We need the front covering of an underwater thruster: it fairs the end cap and keeps the lead from breaking or leaking where it comes out.

Take the front face of the cap's 51 mm flange as datum. From it the cap's core rises 20 mm, tapering from 45 to 38.5 mm across. A cable penetrator points sideways, its centre line 10 mm ahead of the datum. Its seat is a flat cut across the core, 19 mm from the axis, from 1.5 mm ahead of the datum on. Measured outward from that seat, it has a 15 mm body to 3.5 mm, a 12 mm hexagon to 8 mm and an 11.5 mm tail to 18 mm. The lead is 9.2 mm across with a neoprene jacket.

It sees seawater at 86 bar, and the lead is bent whenever the vehicle is handled. Stay within 30 mm ahead of the datum. We build 350 a year.

The covering has to grip metal and a neoprene jacket at once, so I mould it in place from neoprene, which bonds to the jacket once that is roughened. Metal it grips only through a bonding agent, so the core and the penetrator are degreased and coated with one before they go into the mould. Solid rubber, moulded straight on to the core, leaves no air under it for 86 bar to crush.

The skin is 2.7 mm thick at the foot and 3 mm over the tip, and stands 23 mm ahead of the flange. It tapers a little faster than the core, from 50.4 to 41.2 mm, which leaves 1.9 mm round the core's front edge.

Round the lead I run a boot out to 57 mm from the axis. The penetrator's tail ends at 37 mm, so 20 mm of jacket are bonded. The boot is 16.5 mm across over the tail and steps down to 13.5 mm over the lead, so that it is stiff at the metal and softer where the lead starts to bend.

At its root the boot is wider, 19 mm across as far as 29 mm from the axis. The rim of the penetrator's 15 mm body stands out of the skin there, and 16.5 mm would leave it under only 0.75 mm of rubber, which a knock in handling can tear. The corners of the hexagon, which ends 27 mm from the axis, would lie under only 1.3 mm. The wider root puts 2 mm over the rim and 2.6 mm over the corners.

The mould parts along the boot, and the lead lies in a channel between the halves. Transfer moulding suits such an insert.

The model, in CadQuery:

```python
"""Nose. Neoprene, moulded over the cap's core and the penetrator, and on to the cable's jacket."""

import math
import cadquery as cq

TUBE_D, TUBE_L = 51, 146.5
CAP_FLANGE, NOSE_L, NOSE_D, NOSE_TIP_D, NOSE_R, NOSE_BEAD, FLASH = 5, 23, 50.4, 41.2, 2.5, (51.2, 0.8), (0.4, 0.12)
CORE = (45, 38.5, 20)
BOOT_Z, BOOT, BOOT_TIP, BOOT_BLEND = 161.5, (16.5, 42), (13.5, 46, 57), 2
BOOT_ROOT = (19, 29, 31)  # covers the penetrator's body and hexagon by 2 or more: diameter, where it ends, where its taper ends
PORT_Y = 19
PORT_FLAT_Z = 153
GLAND_BODY = (15, 3.5)
GLAND_HEX = (12, 8)
GLAND_TAIL = (11.5, 18)
CABLE_D = 9.2
NOSE_Z = TUBE_L + CAP_FLANGE


def half_section(*corners):
    """The sketch of a turned shape, from corners (diameter, z) or (diameter, z, radius)."""
    points = [(c[0] / 2, c[1]) for c in corners]
    section = cq.Sketch().polygon([*points, points[0]])
    for d, z, radius in (c for c in corners if len(c) == 3):
        section = section.reset().vertices(cq.selectors.NearestToPointSelector((d / 2, z, 0))).fillet(radius)
    return section.reset()


def turned(workplane, *corners):
    """The half section turned about the workplane's Y axis."""
    return workplane.placeSketch(half_section(*corners)).revolve(360, (0, 0, 0), (0, 1, 0))


def nose_skin():
    """The outside of nose and boot, with the lines that the mould leaves; z = 0 meets the cap's flange."""
    (bead_d, bead), (line, proud) = NOSE_BEAD, FLASH
    flank = lambda z: NOSE_D + (NOSE_TIP_D - NOSE_D) * z / NOSE_L
    band = NOSE_L - NOSE_R - 2 * line
    flash = turned(cq.Workplane("XZ"), (0, 0), (NOSE_D + 2 * proud, 0),
                   (NOSE_TIP_D + 2 * proud, NOSE_L + proud, NOSE_R), (0, NOSE_L + proud))
    flash = flash.intersect(cq.Workplane("XY").box(line, 2 * NOSE_D, 3 * NOSE_L))
    body = turned(cq.Workplane("XZ"), (0, 0), (bead_d, 0), (bead_d, bead), (flank(2 * bead), 2 * bead), (flank(band), band),
                  (flank(band) + 4 * proud, band + line), (flank(band + 2 * line), band + 2 * line),
                  (NOSE_TIP_D, NOSE_L, NOSE_R), (0, NOSE_L))
    boot = turned(cq.Workplane("XY", origin=(0, 0, BOOT_Z - NOSE_Z)),
                  (0, 0), (BOOT_ROOT[0], 0), (BOOT_ROOT[0], BOOT_ROOT[1], BOOT_BLEND), (BOOT[0], BOOT_ROOT[2], BOOT_BLEND),
                  (BOOT[0], BOOT[1], BOOT_BLEND), (BOOT_TIP[0], BOOT_TIP[1], BOOT_BLEND),
                  (BOOT_TIP[0], BOOT_TIP[2], 1), (0, BOOT_TIP[2]))
    return flash.union(body).union(boot)


def cap_core():
    """The core that the nose is moulded on, with the flat for the port."""
    core = turned(cq.Workplane("XZ"), (0, 0), (CORE[0], 0), (CORE[1], CORE[2], 1), (0, CORE[2]))
    port_flat = cq.Workplane("XY", origin=(0, PORT_Y, PORT_FLAT_Z - NOSE_Z)).box(TUBE_D, TUBE_D, TUBE_D, centered=(True, False, False))
    return core.cut(port_flat)


gland = cq.Plane(origin=(0, PORT_Y, BOOT_Z - NOSE_Z), xDir=(0, 0, -1), normal=(0, 1, 0))
nose = nose_skin().cut(cap_core())
for d, length in (GLAND_BODY, GLAND_TAIL, (CABLE_D, BOOT_TIP[2])):
    nose = nose.cut(cq.Workplane(gland).circle(d / 2).extrude(length))
nose = nose.cut(cq.Workplane(gland).polygon(6, GLAND_HEX[0] / math.cos(math.radians(30))).extrude(GLAND_HEX[1]))

result = nose
```
